The leak detector's valve block is pumped out through a pipe that leaves its underside. Please design the flange that joins the two, vacuum tight and removable.

Zero is the block's underside, on the axis of its 18 mm gas bore. The aluminium face there is flat, with four M4 threads, 7 mm deep, on a 28 mm square. The seal is an O-ring 26 x 2, as on the block's valves. The pipe is stainless, 25 mm outside and 22 mm inside; it goes straight down, and its end stands 3 mm below the block.

The block ends 20 mm from the axis to the front and to the right. Behind, a pump housing begins at 24 mm. The head's floor is 29 mm below.

A bellows at the pipe's lower end, 88 mm off the axis, pulls down with 76 N under vacuum. That makes 6.7 N m at the flange. Quantity: 600 a year.

This joint has to seal against a flat aluminium face and be welded to a stainless pipe. I mill it from 304L flat bar, which welds to the pipe without a change of metal.

The flange is 36 mm square and 6 mm thick, inside the 20 mm that the block leaves. As the block's face is plain, the groove is here: 1.5 mm deep for a 2 mm cord, a squeeze of 25%.

On the other side a socket, 25.1 mm wide and 3 mm deep, holds the pipe square for welding and sets how far it goes in. Between socket and block the bore is 22 mm like the pipe's, so there is no step at the weld.

Four 4.5 mm holes match the block's threads. The bellows' 6.7 N m tips the flange about its edge, 32 mm from the far pair of screws: 6,700 / (2 × 32) = 105 N each, little for M4.

The model, in build123d:

```python
"""Foreline flange, drawn upside down: z = 0 is the face on the block's underside, and z runs down toward the pipe."""

from build123d import *

PAD_W, PAD_H, PAD_PITCH = 36, 6, 28  # the square flange's width, thickness and screw pitch
PAD_RING = (26, 2)
SQUEEZED, GROOVE_W = 0.75, 1.35  # a groove's depth and width in cords
PIPE_D = 25
PIPE_WALL = 1.5
SOCKET = 3
X = (1, 0, 0)
Y = (0, 1, 0)
Z = (0, 0, 1)
ORIGIN, SIDES, CUT = (0, 0, 0), (1, -1), Mode.SUBTRACT
CLEAR = {3: 3.4, 4: 4.5, 5: 5.5, 6: 6.6, 8: 9, 10: 11, 12: 13.5}


def seat(at=ORIGIN, way=Z, x=None):
    """The place whose z runs along way."""
    return Location(Plane(at, x_dir=x or (Y if abs(Vector(way).X) > 0.9 else X), z_dir=way))


def corners(w, h=None, z=0, at=(0, 0)):
    return [(at[0] + a * w / 2, at[1] + b * (h or w) / 2, z) for a in SIDES for b in SIDES]


def prism(face, start, end, along=Z, mode=Mode.ADD):
    """Extrudes a sketch between two places on an axis; its u, v are x, y (along Z), x, z (along Y) or y, z (along X)."""
    plane = {Z: Plane.XY.offset(start), Y: Plane.XZ.offset(-start), X: Plane.YZ.offset(start)}[along]
    extrude(plane * face, amount=end - start, dir=along, mode=mode)


def oblong(u0, u1, v0, v1, r=0):
    with BuildSketch(mode=Mode.PRIVATE) as sketch, Locations(((u0 + u1) / 2, (v0 + v1) / 2)):
        RectangleRounded(abs(u1 - u0), abs(v1 - v0), r) if r else Rectangle(abs(u1 - u0), abs(v1 - v0))
    return sketch.sketch


def centred(w, h, r=0, at=(0, 0)):
    return oblong(at[0] - w / 2, at[0] + w / 2, at[1] - h / 2, at[1] + h / 2, r)


def rod(d, places, way, length, mode=Mode.ADD):
    with Locations(*[seat(at, way) for at in places]):
        Cylinder(d / 2, length, align=(Align.CENTER, Align.CENTER, Align.MIN), mode=mode)


def disc(d, z0, z1, mode=Mode.ADD):
    rod(d, [(0, 0, z0)], Z, z1 - z0, mode)


def drill(d, places, way, depth):
    rod(d, places, way, depth, CUT)


def groove(oring, at=ORIGIN, into=Z):
    """A face groove that squeezes its O-ring by a quarter."""
    with BuildSketch(mode=Mode.PRIVATE) as sketch:
        Circle(oring[0] / 2 + groove_width(oring))
        Circle(oring[0] / 2, mode=CUT)
    extrude(seat(at, into) * sketch.sketch, amount=groove_depth(oring), mode=CUT)


def groove_width(oring):
    return round(GROOVE_W * oring[1], 1)


def groove_depth(oring):
    return round(SQUEEZED * oring[1], 1)


def square_flange():
    prism(centred(PAD_W, PAD_W, 4), 0, PAD_H)
    drill(CLEAR[4], corners(PAD_PITCH), Z, PAD_H)
    groove(PAD_RING)


with BuildPart() as p:
    square_flange()
    disc(PIPE_D - 2 * PIPE_WALL, 0, PAD_H, CUT)
    disc(PIPE_D + 0.1, PAD_H - SOCKET, PAD_H, CUT)

result = p.part
```
